Please design the hand grip for a long-handled dustpan. It goes on the top end of a steel tube, 16 mm outside with a 0.9 mm wall; take the centre of that end as datum. The tube is straight and bare for the whole length you could need, and it may be drilled. It is already plated when you are fitted.

One hand carries the pan by the grip, and also steers it about the tube's axis while sweeping, so the hand needs a hold to the rear as well as along the tube. The grip must not turn or come off.

Loads: a 100 N pull along the tube, and a hand leaning with 100 N anywhere on the rear hold. Indoor use, with wet hands and cleaning agents. We need 20,000 a year at a low price.

At 20,000 a year a mould pays, and glass-filled nylon, PA6-GF30, is stiff enough for a slim hold. The grip is a sleeve, 21 mm across and 140 mm long, with a 16 mm arm that reaches 130 mm to the rear.

The mould parts on the middle plane, and two slides form the bores, each with 0.5° of draft. A tapered bore would let the tube rock. So the sleeve's bore ends in a parallel seat, 15.9 mm across and 32 mm long, which the tube is pressed into behind the arm's root.

The arm is cored from its end, which keeps its wall between 1.8 and 2.8 mm. The 12.4 mm mouth takes a stock plug for 16 mm tube. With 100 N at the arm's end, the root sees 12 Nm / 330 mm³ = 36 MPa. A 3 mm fillet eases that corner.

A countersunk hole on the left, 45 mm below the tube's end, takes a 3.2 mm blind rivet against twist and pull. Its flat 6.7 mm head lies 0.6 mm below the sleeve's crown, as the round sleeve falls away 0.55 mm over that width: at 0.2 mm, two steel edges would stand 0.35 mm proud under the hand. The rivet clamps 2.8 mm, tube wall included, so it is the 6 mm long one; the 8 mm one needs at least 3 mm.

CAD program (CadQuery, mm):

```python
"""Grip: its origin is the middle of its top, 2.5 mm above the tube's end. The tube runs along z, the arm points to the rear along y, and left, as seen from the front, is -x."""

from math import radians, tan
import cadquery as cq

TUBE_D = 16
GRIP_D, GRIP_L, GRIP_EDGE, GRIP_CROWN, GRIP_END, DRAFT = 21, 140, 1, 0.3, 2.5, 0.5
SEAT_D, SEAT_L = TUBE_D - 0.1, 32  # the tube is pressed into a seat behind the arm's root, and butts on the grip's end
ARM_D, ARM_L, ARM_DOWN, ARM_FILLET = 16, 130, 26, 3
ARM_BORE, ARM_DEEP = 12.4, ARM_L - GRIP_D / 2  # the arm is cored out from its end
RIVET_DOWN, RIVET_HOLE = 45, 3.3  # a countersunk rivet on the left, where the arm leaves room for drill and riveter, keys the grip; its hole is drilled through both once the grip is home
RIVET_X = GRIP_D / 2 - 0.6  # so deep, the flat head's edges stay below the round sleeve
RIVET_HEAD, RIVET_ANGLE = 6.7, 120
ARM = cq.Plane(origin=(0, 0, -ARM_DOWN), xDir=(1, 0, 0), normal=(0, 1, 0))
SLOPE = tan(radians(DRAFT))


def rivet_place(tube_top):
    """The middle of the rivet's head, where the tube's top lies at that height."""
    return cq.Plane(origin=(-RIVET_X, 0, tube_top - RIVET_DOWN), xDir=(0, 0, 1), normal=(-1, 0, 0))


def grip_outside():
    grip = (
        cq.Workplane("XZ")
        .polyline([(0, -GRIP_L), (GRIP_D / 2, -GRIP_L), (GRIP_D / 2, -GRIP_CROWN), (0, 0)])
        .close()
        .revolve(360, (0, 0, 0), (0, 1, 0))
        .edges("%CIRCLE")
        .edges(">Z")
        .fillet(GRIP_EDGE)
    )
    arm = cq.Workplane(ARM).circle(ARM_D / 2).extrude(ARM_L)
    return grip.union(arm).edges("%BSPLINE").fillet(ARM_FILLET)


def grip_bore():
    """The socket for the tube: a drafted bore that leads into the seat at its end."""
    lead = GRIP_L - GRIP_END - SEAT_L
    return (
        cq.Workplane("XZ")
        .polyline([
            (0, -GRIP_L),
            (SEAT_D / 2 + lead * SLOPE, -GRIP_L),
            (SEAT_D / 2, -GRIP_L + lead),
            (SEAT_D / 2, -GRIP_END),
            (0, -GRIP_END),
        ])
        .close()
        .revolve(360, (0, 0, 0), (0, 1, 0))
    )


def arm_bore():
    return (
        cq.Workplane("XY", origin=(0, 0, -ARM_DOWN))
        .polyline([
            (0, ARM_L - ARM_DEEP),
            (ARM_BORE / 2 - ARM_DEEP * SLOPE, ARM_L - ARM_DEEP),
            (ARM_BORE / 2, ARM_L),
            (0, ARM_L),
        ])
        .close()
        .revolve(360, (0, 0, 0), (0, 1, 0))
        .edges("<Y")
        .fillet(GRIP_EDGE)
    )


rivet = cq.Workplane(rivet_place(-GRIP_END))
grip = grip_outside().cut(grip_bore()).cut(arm_bore())

result = (
    grip.cut(rivet.circle(RIVET_HEAD / 2).extrude(GRIP_D / 2))
    .copyWorkplane(rivet)
    .cskHole(RIVET_HOLE, RIVET_HEAD, RIVET_ANGLE, GRIP_D / 2)
)
```
